This is one of two uprights for a crate lift; we need 40 a year of this hand. Datum: its rear outer corner at floor level, with u forward, w inward and h up.

A guide rail, 120 mm in w and 60 mm in u, stands on the inside of the outer wall at u = 426, from h = 70 to 3,660. Rollers of 52 mm run on its front and rear faces. A lift chain turns on wheels at u = 213, h = 170 and 3,760, with w = 30; the lower wheel is adjustable. A counterweight fills u 10 to 240, w 48 to 133, and must be held in its path. The carriage reaches in from the inner side. The top shaft goes in from above, and its gearmotor hangs outside. A head closes the top at h = 3,860. At the foot, four M12 bolts at h = 44 join the outer wall to a base plate's upright flange, whose fold keeps the column above h = 20; two more, at h = 150 and 390, join the rear flange to a gusset. The outer wall also carries an air unit, a sensor box and an M6 earth stud, and the front flange two limit switches, a home switch and a hose clip. A 20 mm locking pin goes through wall and rail at h = 320, 1,390 or 2,400. Loads: 3.8 kN down at the top shaft, and 1.6 kN m fore and aft.

Rail, chain and counterweight live inside the column and the carriage reaches in, so it is an open channel. It is one sheet of 4 mm S235, 3,834 mm long, laser-cut with all its holes and folded, then painted with the earth stud's seat masked. A closed tube would shut the carriage out.

Depth follows the contents. The roller on the rail's front face reaches u = 509, and 570 mm leaves room ahead of it. The flanges are 140 mm wide to enclose the counterweight, and 30 mm lips stiffen their edges; the rear lip also helps to keep the weight in.

The bending modulus is about 575 cm³, so 1.6 kN m gives only 3 N/mm². Strength isn't the limit; 4 mm gives the many bolts a firm seat.

A 44 mm slot runs out through the top edge, so the shaft drops in from above. A 50 mm slot lets the lower wheel move to tension the chain.

CAD program (CadQuery, mm):

```python
"""Right column.

x runs outward from midway between the two uprights, y up from the floor, z forward.
From the brief's datum: u = z - 390, w = 915 - x, h = y.
"""

import cadquery as cq

SIDES = (-1, 1)


def pair(u, v, du, dv=0):
    """Two places about (u, v), du and dv apart."""
    return [(u + s * du / 2, v + s * dv / 2) for s in SIDES]


CLEAR = {3: 3.4, 4: 4.5, 5: 5.5, 6: 6.6, 8: 9, 10: 11, 12: 13.5}  # clearance holes, ISO 273
BEND = 1.5  # inside radius of every fold, in thicknesses
SEAT = {5: 7, 6: 9, 8: 11, 10: 13}  # holes for flush blind rivet nuts
FL207_SPAN, FL207_BOLT = 130, 12  # two-bolt flange bearing
SIZE75_STUD = (-127, 63)  # worm gearmotor: torque stud
SWITCH_HOLES = [(30, -9), (30, 9)]
IO_HOLES = 130  # sensor distributor
COLUMN_X, COLUMN_REAR, COLUMN_FRONT, COLUMN_T, COLUMN_FLANGE, COLUMN_LIP, COLUMN_FROM, MAST_H = 915, 390, 960, 4, 140, 30, 20, 3860
BASE_BOLTS = [(44, z) for z in (518, 588, 749, 818)]
GUSSET_BOLTS = [(860, 150), (860, 390)]
HEAD_BOLTS = [(845, MAST_H - 140), (845, MAST_H - 50)]
GUIDE_RAIL_Z = 816
GUIDE_RAIL_BOLTS = [95] + [245 + 254 * k for k in range(14) if k != 10]
LIFT_Z = 603
LIFT_LOW = 170
LIFT_HIGH = 3760
LIFT_STROKE = (-1460, 920)
LIFT_HOME = -1110
LIFT_LIMIT = 10
LIFT_STUD = (LIFT_HIGH - SIZE75_STUD[1], LIFT_Z + SIZE75_STUD[0])
NUT_PLATE_BOLTS = 70
LOCK_PIN, LOCK_HOLES = (20, 210), (320, 1390, 2400)  # the pin is stowed in the first hole; in the others it props the carriage for service
DOUBLER_BOLTS = [(95, 749), (95, 587), (95, 518), (208, 452)]
WEIGHT_GUIDE_BOLTS = [(y, 678) for y in (415, 1480, 2545, 3610)]
LIFT_SWITCH_X, MAST_IO, MAST_EARTH, AIR_UNIT = 798, (1900, 890), (2350, 915), (290, 715)
HOSE_X = 885
HOSE_Y = (1850, 3000, 2230)
CLIP_W = 15
CLIP_REACH = 28
COLUMN_CLIP = (HOSE_X - CLIP_REACH, HOSE_Y[0] + CLIP_W)
BOSS_D = 50
TRIP_Y = 2285


def switch_holes(u, v, du, dv):
    """The screws of a bracket that stands at (u, v) with its foot along (du, dv)."""
    return [(u + a * du - b * dv, v + a * dv + b * du) for a, b in SWITCH_HOLES]


LIFT_SWITCHES = [TRIP_Y + end + s * (BOSS_D / 2 + LIFT_LIMIT) for s, end in zip(SIDES, LIFT_STROKE)] + [TRIP_Y + LIFT_HOME]

lip = COLUMN_X - COLUMN_FLANGE
length = MAST_H - BEND * COLUMN_T - COLUMN_FROM
depth = COLUMN_FRONT - COLUMN_REAR

# The folded channel, open between its lips
inside = (
    cq.Workplane(origin=(lip + COLUMN_T, COLUMN_FROM, COLUMN_REAR + COLUMN_T))
    .box(COLUMN_FLANGE - 2 * COLUMN_T, length, depth - 2 * COLUMN_T, centered=False)
    .edges("|Y")
    .fillet(BEND * COLUMN_T)
)
opening = cq.Workplane(origin=(lip, COLUMN_FROM, COLUMN_REAR + COLUMN_LIP)).box(
    COLUMN_FLANGE / 2, length, depth - 2 * COLUMN_LIP, centered=False
)
column = (
    cq.Workplane(origin=(lip, COLUMN_FROM, COLUMN_REAR))
    .box(COLUMN_FLANGE, length, depth, centered=False)
    .edges("|Y")
    .fillet((BEND + 1) * COLUMN_T)
    .cut(inside)
    .cut(opening)
)

# Web, in (y, z)
web = cq.Workplane("YZ", origin=(COLUMN_X, 0, 0))
column = (
    column.copyWorkplane(web)
    .pushPoints(BASE_BOLTS)
    .hole(CLEAR[12], COLUMN_T)
    .pushPoints([(y, GUIDE_RAIL_Z) for y in GUIDE_RAIL_BOLTS] + DOUBLER_BOLTS + [LIFT_STUD])
    .hole(CLEAR[10], COLUMN_T)
    .pushPoints(WEIGHT_GUIDE_BOLTS)
    .hole(CLEAR[8], COLUMN_T)
    .pushPoints([(LIFT_LOW, LIFT_Z)])
    .slot2D(50, 17.5)
    .cutBlind(-COLUMN_T)
    .pushPoints([(LIFT_HIGH + 98, LIFT_Z)])
    .slot2D(240, 44)
    .cutBlind(-COLUMN_T)
    .pushPoints(pair(LIFT_HIGH, LIFT_Z, 0, FL207_SPAN))
    .hole(CLEAR[FL207_BOLT], COLUMN_T)
    .pushPoints(pair(*MAST_IO, IO_HOLES) + pair(*AIR_UNIT, 0, IO_HOLES))
    .hole(SEAT[5], COLUMN_T)
    .pushPoints([MAST_EARTH])
    .hole(CLEAR[6], COLUMN_T)
    .pushPoints(pair(*LIFT_STUD, 0, NUT_PLATE_BOLTS))
    .hole(CLEAR[10], COLUMN_T)
    .pushPoints([(y, GUIDE_RAIL_Z) for y in LOCK_HOLES])
    .hole(LOCK_PIN[0] + 2, COLUMN_T)
)

# Rear and front flanges, in (x, y)
rear = cq.Workplane("XY", origin=(0, 0, COLUMN_REAR + COLUMN_T))
front = cq.Workplane("XY", origin=(0, 0, COLUMN_FRONT))
column = (
    column.copyWorkplane(rear)
    .pushPoints(GUSSET_BOLTS)
    .hole(CLEAR[12], COLUMN_T)
    .copyWorkplane(front)
    .pushPoints(HEAD_BOLTS)
    .hole(CLEAR[10], depth)
    .pushPoints([p for y in LIFT_SWITCHES for p in switch_holes(LIFT_SWITCH_X, y, 1, 0)])
    .hole(SEAT[5], COLUMN_T)
    .pushPoints([COLUMN_CLIP])
    .hole(SEAT[6], COLUMN_T)
)

result = column
```
